- Job: gives a robotic mower's driven wheel its grip on wet lawn, on slopes up to 40%.
- Datum: the wheel's axis, and the mower's centre line as axial zero; the rim's inboard edge lies 223 mm outboard of it.
- The rim is glass-filled polypropylene, 35 mm wide. Its radius falls from 107 mm at the inboard edge to 106.3 mm at the outboard edge. The tyre must not creep on it.
- Uphill, one wheel carries 62 N and pushes with 34 N. Peak torque is 10 N m.
- The wheel arch can come as close as 132 mm to the axis.
- Rolling speed is 38 rpm, in both directions. The outboard side is in view.
- Sun, rain, soil and grass sap; it should ride quietly on paving.
- 80,000 a year, two per mower.

Rubber alone would slide on wet grass at a push of more than half the wheel's load, so the tread needs lugs that bite into the turf. Twenty of them stand 9 mm high on a 119 mm tread, giving a radius of 128 mm and 4 mm to the arch. Their tips are 40 mm apart, which leaves room for soil to fall out. They taper to a narrow tip, and fall about 2 mm toward the outboard edge.

TPE is moulded straight over the rim and bonds to its polypropylene. A torque of 10 N m is only 94 N round a rim of some 235 cm², so the bond is hardly loaded.

A solid section would be about 12 mm thick and slow to cool. A deep groove from the hidden inboard side leaves walls of about 3.5 to 4.5 mm, and lets the tread give on hard ground. It stops 7 mm short of the outboard face, which stays closed.

The model, in build123d:

```python
"""Tyre. z is the wheel's axis and points outboard from the mower's centre line, so the rim's inboard edge lies at z = 223."""

import functools
import math
from build123d import *

LEAST_DRAFT = 0.6
WHEEL_R = 128
LUG_H = 9
LUGS = 20
TYRE_Y = (223, 258)
RIM_R = 106


def slope(degrees):
    return math.tan(math.radians(degrees))


def outline(corners, grow=0, at=Plane.XY):
    """A face from (u, v) or (u, v, radius) corners, offset outward by grow."""
    points = [Vector(c[0], c[1]) for c in corners]
    hand = math.copysign(1, sum(a.cross(b).Z for a, b in zip(points, points[1:] + points[:1])))
    runs = []
    for k, corner in enumerate(corners):
        before, after = (points[k] - points[k - 1]).normalized(), (points[(k + 1) % len(points)] - points[k]).normalized()
        n1, n2 = (Vector(t.Y, -t.X) * hand for t in (before, after))
        tip = points[k] + (n1 + n2) * (grow / (1 + n1.dot(n2)))
        turn = math.atan2(before.cross(after).Z, before.dot(after))
        radius = corner[2] if len(corner) > 2 else 0
        if radius:
            radius = max(radius + math.copysign(1, turn * hand) * grow, 0.3)
            reach, inward = radius * math.tan(abs(turn) / 2), (after - before).normalized()
            runs.append((tip - before * reach, tip + inward * radius * (1 / math.cos(turn / 2) - 1), tip + after * reach))
        else:
            runs.append((tip,))
    edges = []
    for run, following in zip(runs, runs[1:] + runs[:1]):
        run, start = [at.from_local_coords(p) for p in run], at.from_local_coords(following[0])
        edges += [Edge.make_three_point_arc(*run)] * (len(run) == 3) if len(run) == 3 else []
        edges.append(Edge.make_line(run[-1], start))
    return Face(Wire(edges))


def prism(corners, z0, z1, draft=0, grow=0, at=Plane.XY, true_at=None):
    """The outline from z0 to z1. It has its size at true_at (or z0), and shrinks upward by the draft."""
    level = z0 if true_at is None else true_at
    low, high = (outline(corners, grow - (z - level) * slope(draft), at.offset(z)) for z in (z0, z1))
    return Solid.make_loft([low.outer_wire(), high.outer_wire()], ruled=True) if draft else Solid.extrude(low, at.z_dir * (z1 - z0))


def section(points):
    """A half section (r, z) or (r, z, radius) to revolve about z."""
    return outline(points, at=Plane.XZ)


def across(corners, half=300, grow=0):
    """A side outline (x, z) drawn through the whole width."""
    return prism(corners, -half, half, grow=grow, at=Plane.XZ)


WEB_Y = 240


@functools.cache
def make_tyre():
    inboard, outboard = TYRE_Y
    tread = WHEEL_R - LUG_H
    with BuildPart() as tyre:
        revolve(section([(RIM_R + 1, inboard), (tread, inboard), (tread - 0.7, outboard - 3, 1), (tread - 4, outboard - 3), (tread - 4.3, outboard, 1.5),
                         (RIM_R + 0.3, outboard), (RIM_R + 0.6, WEB_Y + 4)]), Axis.Z)
        # a deep groove from the inboard side keeps the walls even
        revolve(section([(RIM_R + 4.4, inboard), (tread - 4, inboard), (tread - 4.8, outboard - 7, 1), (RIM_R + 5, outboard - 7, 1)]), Axis.Z, mode=Mode.SUBTRACT)
        lug = [(tread - 3.5, -5.5), (WHEEL_R + 0.6, 0, 0.6), (tread - 3.5, 5.5)]
        root = [(tread - 7, -6), (tread - 3, -5), (tread - 3, 5), (tread - 7, 6)]
        # each lug falls away toward the outboard side
        crown = across([(0, 200), (WHEEL_R + 6, 200), (WHEEL_R + 6, outboard - 40), (WHEEL_R - 2.2, outboard), (0, outboard)], 10)
        for k in range(LUGS):
            add([solid.rotate(Axis.Z, 360 / LUGS * k) for solid in (prism(lug, inboard, outboard - 0.4, LEAST_DRAFT, 0.4) & crown, prism(root, outboard - 4, outboard - 0.4, LEAST_DRAFT))])
    return tyre.part


result = make_tyre()
```
